Two uprights of a delivery robot need tying together at the top, and the same piece carries what sits in the bridge there. Origin: midway between the uprights, on their top ends; front −y.

- Uprights: 20 × 40, tapped M5 at (±207.5, ±10). Covers outside them leave room to x ±218.
- Front shell: bosses end at y −62, x ±152, z 16 and 36; screws come from behind.
- Rear shell: seats at y 62, x ±122, z 16 and 36; M4 screws from outside.
- Speakers: on the same rear plane, M3 at x ±16 and ±96, z 26.
- Computer on standoffs at (−130, ±31) and (−40, ±31).
- Two props for the stop button: tapped M4 feet at (±43, ±13), screwed from below.
- The screen's cable crosses the front plane near x −45, above z 30.
- Power cable tied near (140, −22) and (66, −36).

A sideways shove of 150 N on one upright must be shared by both. 1,200 a year.

Everything in the bridge hangs on two upright planes, 124 mm apart, and one level one. A channel gives all three: 2 mm steel with a 46 mm flange at the front and at the rear, laser cut and bent twice.

Sharing the shove sends 75 N along the bar, which is little. At the ends, though, the channel must narrow to the uprights' 40 mm. There it is flat plate that bends a little as the uprights sway; the flanges keep the middle stiff. The ends stop at x ±216.5, inside the covers.

The front flange has plain 4.5 mm holes for screws from behind. The rear shell and speakers are screwed on from the rear, so that flange gets holes for pressed-in M4 and M3 nuts. The computer's standoffs are pressed into the web.

A notch 44 mm wide and 18 mm deep, with rounded corners, lets the screen's cable through the front flange. Pairs of slots take the cable ties. The piece is powder coated.

CAD program (CadQuery, mm):

```python
"""Crossbar."""

import cadquery as cq

SIDES = (1, -1)
CLEAR = {3: 3.4, 4: 4.5, 5: 5.5, 6: 6.6}  # ISO 273 clearance holes


def corners(x, y, about=(0, 0)):
    return [(about[0] + i * x, about[1] + j * y) for i in SIDES for j in SIDES]


def mirrored(points):
    return [(s * x, y) for s in SIDES for x, y in points]


SCREEN_BODY = (165, 100, 3.5)  # the standard 7-inch 1024 x 600 panel
FRONT_SCREWS, REAR_SCREWS = mirrored([(152, 1126), (152, 1146)]), mirrored([(122, 1126), (122, 1146)])
STOP_FOOT = (43, 13)
SPEAKER_X, SPEAKER_Z, SPEAKER_EAR_X = 56, 1136, 40
BRACKET_T = 2
CLINCH = {3: (4.2, 6.3, 1.5), 4: (5.4, 7.9, 2)}  # self-clinching nuts: hole, body, height
PROFILE = (20, 40)
UPRIGHT_X = 207.5
UPRIGHT_TOP_Z = 1110
SLOT_PITCH = 20
UPRIGHT_FACE_X = UPRIGHT_X - PROFILE[0] / 2
CROSSBAR_Y, CROSSBAR_H = 62, 46
CABLE_NOTCH_W, CABLE_NOTCH_H, CABLE_NOTCH_R = 44, 18, 6  # the screen's cable passes through the front flange
CROSSBAR_TIES = [(140, -22), (66, -36)]
INTERFACE_X = -85
INTERFACE_HOLES = (45, 31)
UPRIGHT_SCREWS = corners(UPRIGHT_X, SLOT_PITCH / 2)
SPEAKER_SCREWS = mirrored([(SPEAKER_X + s * SPEAKER_EAR_X, SPEAKER_Z) for s in SIDES])
INTERFACE_SCREWS = corners(*INTERFACE_HOLES, (INTERFACE_X, 0))


def tie_slots(*ties):
    """Pairs of slots that leave a bridge for a cable tie."""
    points = [(x, y + 5 * s) for x, y in ties for s in SIDES]
    return cq.Workplane("XY").pushPoints(points).slot2D(8, 4).extrude(BRACKET_T)


SCREEN_PORT = (-45, 12, -SCREEN_BODY[2] - 7)

front_x, rear_x, web_y = FRONT_SCREWS[0][0] + 12, REAR_SCREWS[0][0] + 12, CROSSBAR_Y - 3 * BRACKET_T
end_x, end_y = UPRIGHT_X + PROFILE[0] / 2 - 1, PROFILE[1] / 2
half = [(front_x, -CROSSBAR_Y), (front_x, -web_y), (UPRIGHT_FACE_X - 12, -end_y), (end_x, -end_y), (end_x, end_y), (UPRIGHT_FACE_X - 12, end_y), (rear_x, web_y), (rear_x, CROSSBAR_Y)]

# The folded channel: inside radii are one thickness
inside = (
    cq.Workplane("XY", origin=(0, 0, BRACKET_T))
    .box(2 * end_x, 2 * (CROSSBAR_Y - BRACKET_T), CROSSBAR_H, centered=(True, True, False))
    .edges("|X and <Z")
    .fillet(BRACKET_T)
)
channel = (
    cq.Workplane("XY")
    .box(2 * end_x, 2 * CROSSBAR_Y, CROSSBAR_H, centered=(True, True, False))
    .edges("|X and <Z")
    .fillet(2 * BRACKET_T)
    .cut(inside)
)
outline = (
    cq.Workplane("XY")
    .polyline(half + [(-x, y) for x, y in half[::-1]])
    .close()
    .extrude(CROSSBAR_H)
)
notch = (
    cq.Workplane("XZ")
    .center(SCREEN_PORT[0], CROSSBAR_H)
    .rect(CABLE_NOTCH_W, 2 * CABLE_NOTCH_H)
    .extrude(CROSSBAR_Y)
    .edges("|Y")
    .fillet(CABLE_NOTCH_R)
)

web = cq.Workplane("XY")
flange = cq.Workplane("XZ", origin=(0, 0, -UPRIGHT_TOP_Z))
bar = channel.intersect(outline).cut(tie_slots(*CROSSBAR_TIES)).cut(notch)
for plane, d, points, depth in (
    (web, CLEAR[5], UPRIGHT_SCREWS, BRACKET_T),
    (web, CLEAR[4], corners(*STOP_FOOT), BRACKET_T),
    (web, 4.2, INTERFACE_SCREWS, BRACKET_T),
    (flange, CLEAR[4], FRONT_SCREWS, CROSSBAR_Y),
    (flange, CLINCH[4][0], REAR_SCREWS, -CROSSBAR_Y),
    (flange, CLINCH[3][0], SPEAKER_SCREWS, -CROSSBAR_Y),
):
    bar = bar.cut(plane.pushPoints(points).circle(d / 2).extrude(depth, combine=False))

result = bar
```
